This shaft is both rotor and output of a servo motor. Stations are in mm from the mounting face, forward positive. The machine takes a 22 h6 end from 58 back to 18, with a 6 x 6 x 25 key and an M5 thread. Seal lips for 28 mm run at 5.2 and 1.1. A 30 mm bearing sits from −4.5 to −20.5 and takes thrust both ways. A core of square-edged sheets, 35 mm bore with a tab 5.9 wide and 1.5 high, sits from −25.5 to −75.5, and a 34.96 mm ring behind it to −83.5. A 20 mm bearing sits from −86 to −100. A coupling hub of 7 mm bore starts at −100.5; a slot crosses it at −106, which must stay clear. The tip sees 686 N radially, 343 N axially and 23.3 N m, up to 3000 rpm and 105 °C. Make 12,000 a year.

C45 bar is turned, milled and then ground between a centre in each end, so that all seats run true to each other.

The highest nominal stress is at the step behind the 22 mm end: 686 x 40 / 1045 = 26 MPa in bending and 11 MPa in torsion. A 1 mm radius there keeps the notch mild.

Diameters fall from a 39 mm collar toward both ends, so everything slides on from its own side. The collar is 5 mm wide and stops the front bearing on one face and the core on the other. A circlip groove of 28.6 mm holds the bearing from the front.

The core seat is 35.05 mm, a shrink fit of 0.05 mm on the sheets and 0.09 mm on the ring. An undercut 1.5 mm wide and 0.2 mm deep beside the collar lets the square-edged sheets seat fully. A keyway 2 mm deep takes their tabs, in line with the output key.

The 7.04 mm stub is a press fit for the hub and ends 0.2 mm before its slot.

CAD program (OpenSCAD, mm):

```openscad
// Shaft.

$fn = 96;
eps = 0.01;

LEAD = 0.5;
PITCH = 0.8;
TIP_Z = 58;
END_D = 21.99;
SHOULDER_Z = 18;
NECK_D = 28;
KEYWAY_W = 5.97;
KEYWAY_DEPTH = 3.5;
KEYWAY_Z = 29;
END_THREAD = 12;
CENTRE_R = 3.3;
JOURNAL_Z = -0.5;
CLIP_D = 28.6;
CLIP_T = 1.5;
COLLAR_D = 39;
CORE_SEAT_D = 35;
STEP_D = 26;
// the shaft is ground between the centres in its tip and its stub
STUB_D = 7;
STUB_Z = -100.5;
STUB_L = 5.3;
STUB_CENTRE_R = 1.7;
// lets the square-edged rotor sheets seat on the collar, and the wheel run out
UNDERCUT_W = 1.5;
UNDERCUT_DEPTH = 0.2;
CORE_KEYWAY_DEPTH = 2;  // in line with the key, for the tabs of the rotor sheets
BEARING_GRIP = 0.01;
HUB_GRIP = 0.04;
SHRINK = 0.05;
SHOULDER_R = 0.5;
FRONT_BEARING = [30, 62, 16, 41];
REAR_BEARING = [20, 47, 14, 28.6];
FRONT_BEARING_Z = -4.5;
REAR_BEARING_Z = -86;
RETAINER_Z = FRONT_BEARING_Z - FRONT_BEARING[2];
SHEETS = 100;
SHEET_T = 0.5;
STACK_L = SHEETS * SHEET_T;
STACK_FRONT_Z = -25.5;
STACK_REAR_Z = STACK_FRONT_Z - STACK_L;
BALANCE_T = 8;
END_TAP = [5, END_THREAD, END_THREAD + 3];
FRONT_JOURNAL_R = (FRONT_BEARING[0] + BEARING_GRIP) / 2;
REAR_JOURNAL_R = (REAR_BEARING[0] + BEARING_GRIP) / 2;
CORE_SEAT_R = (CORE_SEAT_D + SHRINK) / 2;
STUB_R = (STUB_D + HUB_GRIP) / 2;
BALANCE_Z = STACK_REAR_Z - BALANCE_T;
UNDERCUT_R = CORE_SEAT_R - UNDERCUT_DEPTH;
UNDERCUT_Z = STACK_FRONT_Z - UNDERCUT_W;

// Corners (r, z) or (r, z, radius), from the tip down to the collar
SHAFT_FRONT = [
    [END_D / 2 - LEAD, TIP_Z],
    [END_D / 2, TIP_Z - LEAD],
    [END_D / 2, SHOULDER_Z, 1],
    [NECK_D / 2 - LEAD, SHOULDER_Z],
    [NECK_D / 2, SHOULDER_Z - 1.2],
    [NECK_D / 2, JOURNAL_Z],
    [FRONT_JOURNAL_R - 0.3, JOURNAL_Z],
    [FRONT_JOURNAL_R, JOURNAL_Z - 0.3],
    [FRONT_JOURNAL_R, RETAINER_Z, SHOULDER_R],
    [COLLAR_D / 2 - LEAD, RETAINER_Z],
    [COLLAR_D / 2, RETAINER_Z - LEAD],
    [COLLAR_D / 2, STACK_FRONT_Z]
];

// From the collar down to the stub
SHAFT_REAR = [
    [CORE_SEAT_R, STACK_FRONT_Z],
    [CORE_SEAT_R, BALANCE_Z],
    [CORE_SEAT_R - LEAD, BALANCE_Z - 1],
    [STEP_D / 2, BALANCE_Z - 1, SHOULDER_R],
    [STEP_D / 2, REAR_BEARING_Z],
    [REAR_JOURNAL_R, REAR_BEARING_Z, SHOULDER_R],
    [REAR_JOURNAL_R, STUB_Z + LEAD],
    [REAR_JOURNAL_R - LEAD, STUB_Z],
    [STUB_R, STUB_Z, SHOULDER_R],
    [STUB_R, STUB_Z - STUB_L + LEAD],
    [STUB_R - LEAD, STUB_Z - STUB_L]
];

function xy(p) = [p[0], p[1]];
function unit(v) = v / norm(v);

// Points of an arc that rounds the square corner b between a and c.
function arc(a, b, c, radius, steps = 8) =
    let (u = unit(a - b), v = unit(c - b))
    [for (i = [0:steps])
        let (t = 90 * i / steps)
        b + radius * (u * (1 - sin(t)) + v * (1 - cos(t)))];

// A half section through the axis from corners (r, z) or (r, z, radius).
module section(points) {
    n = len(points);
    polygon([
        for (i = [0:n - 1])
            let (p = points[i])
            each len(p) == 3
                ? arc(xy(points[(i + n - 1) % n]), xy(p), xy(points[(i + 1) % n]), p[2])
                : [p]
    ]);
}

// Half section of a tapped hole below z = 0: the thread at its major diameter, then the tap drill.
module tapped(size, thread, depth) {
    r = (size - PITCH) / 2;
    polygon([[0, eps], [size / 2, eps], [size / 2, -thread], [r, -thread],
             [r, -depth], [0, -depth - 0.6 * r]]);
}

// Half section of a 60 degree centre below z = 0.
module centre(r) {
    polygon([[0, eps], [r, eps], [r, 0], [0, -r * sqrt(3)]]);
}

module turned() {
    clip_z = FRONT_BEARING_Z + CLIP_T + 0.1;
    rotate_extrude()
        difference() {
            section(concat([[0, TIP_Z]], SHAFT_FRONT, SHAFT_REAR, [[0, STUB_Z - STUB_L]]));
            translate([CLIP_D / 2, FRONT_BEARING_Z])
                square([16 - CLIP_D / 2, clip_z - FRONT_BEARING_Z]);
            translate([UNDERCUT_R, UNDERCUT_Z])
                square([COLLAR_D / 2 - UNDERCUT_R, UNDERCUT_W]);
            translate([0, TIP_Z]) {
                tapped(END_TAP[0], END_TAP[1], END_TAP[2]);
                centre(CENTRE_R);
            }
            translate([0, STUB_Z - STUB_L])
                mirror([0, 1])
                    centre(STUB_CENTRE_R);
        }
}

// A keyway with its floor at x, between the end centres z1 and z2.
module keyway(x, z1, z2, height) {
    translate([x, 0, 0])
        rotate([90, 0, 90])
            linear_extrude(height)
                hull()
                    for (z = [z1, z2])
                        translate([0, z])
                            circle(d = KEYWAY_W);
}

difference() {
    turned();
    keyway(END_D / 2 - KEYWAY_DEPTH, KEYWAY_Z + KEYWAY_W / 2, TIP_Z + KEYWAY_W, KEYWAY_DEPTH + 1);
    // runs out past the rear end of the core seat
    keyway(CORE_SEAT_D / 2 - CORE_KEYWAY_DEPTH, BALANCE_Z - KEYWAY_W, STACK_FRONT_Z, COLLAR_D / 2);
}
```
